A small bayonet connector sits on the flat top of a motor's cast rear housing. The workshop wants one screw, M3 x 16, for connector and side covers alike, and here that screw is too long. Design the piece that goes under the connector to take up the difference.

- Housing threads: four M3 on a 23 mm square, usable to 7.5 mm deep. The screws should engage by at least 6 mm and stay clear of the end.
- Connector flange: 30 mm square, 3.2 mm thick.
- A gasket, 31 mm square and 0.8 mm thick when squeezed, lies above and below the piece.
- The connector's rear barrel is 18 mm across and passes through with its wires.
- Free flat on the housing, from the connector's centre: 27 mm to the nearer side, 22.5 mm to the rear edge.
- Hosed with water. 200 a year.

The thickness follows from the screw. Flange and two squeezed gaskets use 3.2 + 1.6 = 4.8 mm of its 16, so a 4.76 mm plate leaves 6.4 mm in the thread. That is over the 6 mm asked for and about 1 mm short of the thread's end.

I make it 36 mm square, so a rim of 2.5 mm shows all round the gaskets and they are supported to their edges. The 20 mm hole clears the barrel by 1 mm a side. The four screw holes are 3.4 mm, and the corners are rounded to 2.5 mm.

It is a flat piece of 6061-T6 plate, so it is cut to outline and drilled in a jig, with no tool of its own. Paint protects it from the weather.

CAD program (CadQuery, mm):

```python
"""Signal plate."""

import cadquery as cq

CLEAR = {3: 3.4, 4: 4.5, 5: 5.5, 6: 6.6, 8: 9}  # clearance holes
SIGNAL_HOLE = 20
SIGNAL_PITCH = 23
SIGNAL_PLATE_W, SIGNAL_PLATE_T, SIGNAL_PLATE_R = 36, 4.76, 2.5


def grid(along, across, x=0, y=0):
    return [(x + i * along / 2, y + j * across / 2) for i, j in ((1, 1), (-1, 1), (-1, -1), (1, -1))]


SIGNAL_SPOTS = grid(SIGNAL_PITCH, SIGNAL_PITCH)
width = SIGNAL_PLATE_W
corner = SIGNAL_PLATE_R
bore = SIGNAL_HOLE
screws = SIGNAL_SPOTS
size = 3
thickness = SIGNAL_PLATE_T

result = (
    cq.Workplane("XY")
    .rect(width, width)
    .extrude(thickness)
    .edges("|Z")
    .fillet(corner)
    .faces(">Z")
    .workplane(origin=(0, 0, thickness))
    .hole(bore)
    .pushPoints(screws)
    .hole(CLEAR[size])
)
```
